- Sits on a servo motor's shaft and drives the wheel of a robot's turning axis.
- Datum: the shaft's shoulder, z toward its end.
- Shaft: Ø19, ending at z 48, with a 6 mm wide key and an M6 thread in its end.
- Wheel: 70 teeth, module 1.5, 20°, its axis 72 mm away, its teeth at z 31 to 45.
- The pinion goes in with the motor through a Ø56 pocket.
- Up to 14.3 N m and 3,000 rpm, reversing all the time, in grease.
- It must not creep along the shaft.
- One per robot, 400 a year.

With 70 teeth on the wheel and 72 mm between axes, the pinion gets 2 × 72 / 1.5 − 70 = 26 teeth. Its outside diameter is 42 mm, which passes the pocket with 7 mm all round.

The peak torque puts 14.3 / 0.0195 = 730 N on the teeth. Constant reversing makes wear the concern, so it is 16MnCr5: turned, broached, hobbed and case-hardened, with the bore ground afterwards.

The teeth run from z 30 to 49 and overlap the wheel at both ends, so small errors in height cost no contact. Below them a plain Ø32 hub reaches back to the shoulder.

The whole piece is 49 mm long, 1 mm more than the shaft. A washer under the end screw therefore clamps the pinion and not the shaft. The keyway runs right through, as broaching needs.

The part in FreeCAD (millimetres):

```python
"""Pinion."""

import math
import FreeCAD as App
import Part
from FreeCAD import Vector

Z = Vector(0, 0, 1)
SHAFT_D, KEY = 19, 6  # the servo's shaft and the width of its key
MODULE = 1.5
PINION_TEETH = 26
BACKLASH = 0.1
PINION_WIDTH = 19
PINION_LENGTH = 49
PINION_D = MODULE * (PINION_TEETH + 2)
PINION_KEYWAY = SHAFT_D / 2 + 2.8  # DIN 6885, 6 x 6
HUB_D = 32
CHAMFER = 0.5


def turned():
    """The blank, turned about z."""
    bore, hub, tip = SHAFT_D / 2, HUB_D / 2, PINION_D / 2
    shoulder = PINION_LENGTH - PINION_WIDTH
    half = [
        (bore, CHAMFER),
        (bore + CHAMFER, 0),
        (hub - CHAMFER, 0),
        (hub, CHAMFER),
        (hub, shoulder),
        (tip, shoulder),
        (tip, PINION_LENGTH),
        (bore + CHAMFER, PINION_LENGTH),
        (bore, PINION_LENGTH - CHAMFER),
    ]
    points = [Vector(r, 0, z) for r, z in half]
    blank = Part.Face(Part.makePolygon(points + points[:1])).revolve(Vector(), Z, 360)
    # the seam of the turned faces lies in a tooth gap and in the keyway
    return blank.rotated(Vector(), Z, 180 / PINION_TEETH)


def involute(angle):
    return math.tan(angle) - angle


def half_tooth(teeth, radius):
    """Half the angle that a 20 degree tooth takes at this radius."""
    pitch, pressure = MODULE * teeth / 2, math.radians(20)
    return (math.pi * MODULE - BACKLASH) / (4 * pitch) + involute(pressure) - involute(math.acos(min(1, pitch * math.cos(pressure) / radius)))


def spline(points):
    curve = Part.BSplineCurve()
    curve.interpolate(points)
    return curve.toShape()


def tooth_gaps(teeth, z):
    """The gaps of a spur gear that has a tooth on +x, as faces at height z."""
    root, tip = MODULE * (teeth / 2 - 1.25), MODULE * (teeth / 2 + 1.1)
    start = max(root + 0.3, MODULE * teeth / 2 * math.cos(math.radians(20)))
    radii = [start + (tip - start) * k / 4 for k in range(5)]
    flank = []
    for r in radii:
        angle = math.pi / teeth - half_tooth(teeth, r)
        flank.append(Vector(r * math.cos(angle), r * math.sin(angle), z))
    other = [Vector(p.x, -p.y, z) for p in flank]
    foot = Vector(root, flank[0].y - 0.2, z)
    bottom = Part.makePolygon([flank[0], foot, Vector(root, -foot.y, z), other[0]])
    gap = Part.Face(Part.Wire([
        spline(other),
        Part.LineSegment(other[-1], flank[-1]).toShape(),
        spline(flank[::-1]),
        *bottom.Edges,
    ]))
    return [gap.rotated(Vector(), Z, (180 + 360 * k) / teeth) for k in range(teeth)]


gaps = [gap.extrude(Z * PINION_WIDTH) for gap in tooth_gaps(PINION_TEETH, PINION_LENGTH - PINION_WIDTH)]
keyway = Part.makeBox(PINION_KEYWAY, KEY, PINION_LENGTH, Vector(0, -KEY / 2, 0))
pinion = turned().cut(gaps).cut(keyway)

result = pinion
Part.show(result)
```
